- Job: the right-hand longitudinal beam of a crop-spraying drone's frame, joining the front and rear plate pairs. 1,200 a year.
- Datum: the beam's middle, x toward the tail, z up.
- Plates lie above and below, 63.5 mm apart, ahead of x = -160 and behind x = 131. M5 bolts pass through both at x = -204, -171, 145 and 204; 8 mm dowels stand through at -188 and 175.
- Load cells with M6 studs stand on top at x = -113 and 67.
- On the outer side: M4 cover screws at x = -188 and 180, z = ±16; an arm holder with a 10 mm spigot at x = -26, drawn in by an M6 screw from inside; an M8 screw that runs through toward the tank at x = -60.
- An M3 screw tip rises from below at x = -186, 10 mm inboard.
- Room: x = ±225; 22 mm inboard and 17 mm outboard of the centre line.
- Load: rotor lift of 343 N, 742 mm ahead of and behind the middle.
- Wet with pesticide.

Between the plates this beam carries the bending alone, so I want height and little weight. A stock box tube of 31.75 x 63.5 x 2 mm in 6063-T6 fills the gap between the plates exactly. The worst section is the 9 mm hole for the rear load cell: 343 N x 675 mm = 232 N m gives about 45 MPa, far below yield.

The tube is sawn to 430 mm, drilled in a jig and anodised.

A through bolt would crush a 2 mm wall. Each bolt hole is therefore 8.1 mm in the top wall and 5.5 in the bottom, so that a spacer tube drops in and stands on the lower wall. The dowel holes are 8.1 mm, a slip fit. Two millimetres is too thin to tap, so the holes for cover, tank and load-cell screws are sized for rivet nuts: 6, 11 and 9 mm. The holder's spigot passes a 10.1 mm hole in the outer wall and butts on the inner one, which steadies it at two places.

CAD program (build123d, mm):

```python
"""Right rail."""

import math
from typing import NamedTuple
from build123d import *

CORNER_X = 182
RAIL_W, RAIL_H, RAIL_WALL, RAIL_R = 31.75, 63.5, 2, 3  # 1 1/4 x 2 1/2 inch box tube
RAIL_LENGTH = 430
FRONT_RAIL_BOLTS, REAR_RAIL_BOLTS = (-171, -204), (145, 204)
RAIL_DOWELS = (-188, 175)
RAIL_DOWEL = (8, 70)
DOWEL_PLAY = 0.1
SPACER_D = 7.938
RIVET_NUTS = {4: (6, 9, 0.8, 9), 6: (9, 13, 1.5, 12), 8: (11, 15, 1.5, 14)}  # hole, flange across and thick, length when set
SIDE_HOLDER_Y = 26
POST_SPIGOT_D = 10
NOSE_SCREWS, TAIL_SCREWS, COVER_SCREW_Z = 188, 180, (-16, 16)
CHIN_SCREWS = [(x, y) for x in (-172, 172) for y in (-186, -218)]
TANK_PARTING = -23
LOAD_CELLS = [(x, y) for x in (-CORNER_X, CORNER_X) for y in (TANK_PARTING - 90, TANK_PARTING + 90)]
TANK_LOCK_Y = -60
UP, DOWN = Vector(0, 0, 1), Vector(0, 0, -1)
ALONG_X = Plane.YZ
CLEARANCE = {3: 3.4, 4: 4.5, 5: 5.5, 6: 6.6, 8: 9}


def tan(degrees):
    return math.tan(math.radians(degrees))


def outline(*corners):
    """A face through corners (x, y) or (x, y, radius)."""
    face = Face(Wire.make_polygon([c[:2] for c in corners]))
    for radius in {c[2] for c in corners if c[2:] and c[2]}:
        face = face.fillet_2d(radius, [face.vertices().sort_by_distance((*c[:2], 0))[0] for c in corners if c[2:] == (radius,)])
    return face


def oblong(x0, x1, y0, y1, radius=0):
    return outline((x0, y0, radius), (x1, y0, radius), (x1, y1, radius), (x0, y1, radius))


def pad(faces, start, end, draft=0, on=Plane.XY, mode=Mode.ADD):
    """Extrudes a face, or a list of them, from start to end along the plane's normal; draft narrows it toward the end."""
    faces, over = faces if isinstance(faces, list) else [faces], Rot(180 * (end < start), 0, 0)
    if not draft:
        return extrude([on.offset(start) * face for face in faces], end - start, dir=on.z_dir, mode=mode)
    upright = [Face.make_rect(2000, 2000).intersect(over * face).faces()[0] for face in faces]
    solids = [Solid.extrude_taper(face, (0, 0, abs(end - start)), draft) for face in upright]
    return add([on.offset(start).location * over * (s if s.center().Z > 0 else s.mirror(Plane.XY)) for s in solids], mode=mode)


class Drilled(NamedTuple):
    """A hole from its mouth along a way; depth is that of its full diameter."""
    at: tuple
    along: tuple
    d: float
    depth: float
    tap: float = 0
    tap_depth: float = 0
    pitch: float = 0
    countersink: float = 0
    ream: float = 0


def dowel_hole(at, along, d, thickness, press=False):
    """Right through, with a lead-in: reamed for a press, or drilled for a slip fit."""
    return Drilled(at, along, d - 0.2 if press else d + DOWEL_PLAY, thickness + 1, countersink=d + 0.8, ream=d - 0.02 if press else 0)


def drill(holes):
    bits = []
    for h in holes:
        wide, tip = (h.ream or h.d) / 2, h.d / 2 / tan(59)
        thread = [(h.tap / 2, h.tap_depth), (wide, h.tap_depth)] if h.tap else []
        top = h.tap / 2 or wide
        mouth = [(h.countersink / 2, 0), (top, h.countersink / 2 - top)] if h.countersink else [(top, 0)]
        section = Plane.XZ * outline((0, 0), *mouth, *thread, (wide, h.depth), (0, h.depth + tip))
        bits.append(seat(h.at, h.along) * Solid.revolve(section, 360, Axis.Z))
    if bits:
        add(bits, mode=Mode.SUBTRACT)


def seat(at, facing=UP):
    """The place of a screw or nut that bears at a point, with its head facing that way."""
    return Plane(origin=at, z_dir=facing).location


def bolt_holes(places):
    """A spacer drops through the top wall, and stands on the bottom one."""
    return [Drilled((x, 0, side * RAIL_H / 2), DOWN * side, d, RAIL_WALL + 1, countersink=d + 0.8) for x in places for side, d in ((1, round(SPACER_D + 0.15, 1)), (-1, CLEARANCE[5]))]


def post_holes(x, side):
    """A holder's post passes the outer wall, and is screwed to the inner one."""
    return [Drilled((x, -side * RAIL_W / 2, 0), (0, side, 0), POST_SPIGOT_D + 0.1, RAIL_WALL + 1), Drilled((x, side * RAIL_W / 2, 0), (0, -side, 0), CLEARANCE[6], RAIL_WALL + 1)]


def rail_holes(side):
    """x of the rail is y of the aircraft, so its outer face is toward -side."""
    flank = lambda x, z: (x, -side * RAIL_W / 2, z)
    inward = (0, side, 0)
    return [*bolt_holes(FRONT_RAIL_BOLTS + REAR_RAIL_BOLTS),
            *(dowel_hole((x, 0, face * RAIL_H / 2), DOWN * face, RAIL_DOWEL[0], RAIL_WALL) for x in RAIL_DOWELS for face in (1, -1)),
            *(Drilled(flank(x, z), inward, RIVET_NUTS[4][0], RAIL_WALL + 1) for x in (-NOSE_SCREWS, TAIL_SCREWS) for z in COVER_SCREW_Z),
            *post_holes(side * SIDE_HOLDER_Y, side),
            Drilled(flank(TANK_LOCK_Y, 0), inward, RIVET_NUTS[8][0], RAIL_WALL + 1), Drilled((TANK_LOCK_Y, side * RAIL_W / 2, 0), (0, -side, 0), CLEARANCE[8], RAIL_WALL + 1),
            Drilled((CHIN_SCREWS[0][1], side * (CORNER_X + CHIN_SCREWS[0][0]), -RAIL_H / 2), UP, 4, RAIL_WALL + 1),
            *(Drilled((y, 0, RAIL_H / 2), DOWN, RIVET_NUTS[6][0], RAIL_WALL + 1) for x, y in LOAD_CELLS if x > 0)]


length = RAIL_LENGTH
holes = rail_holes(-1)

with BuildPart() as tube:
    pad(oblong(-RAIL_W / 2, RAIL_W / 2, -RAIL_H / 2, RAIL_H / 2, RAIL_R), -length / 2, length / 2, 0, ALONG_X)
    half_w, half_h = RAIL_W / 2 - RAIL_WALL, RAIL_H / 2 - RAIL_WALL
    pad(oblong(-half_w, half_w, -half_h, half_h, RAIL_R - RAIL_WALL), -length / 2, length / 2, 0, ALONG_X, Mode.SUBTRACT)
    drill(holes)

result = tube.part
```
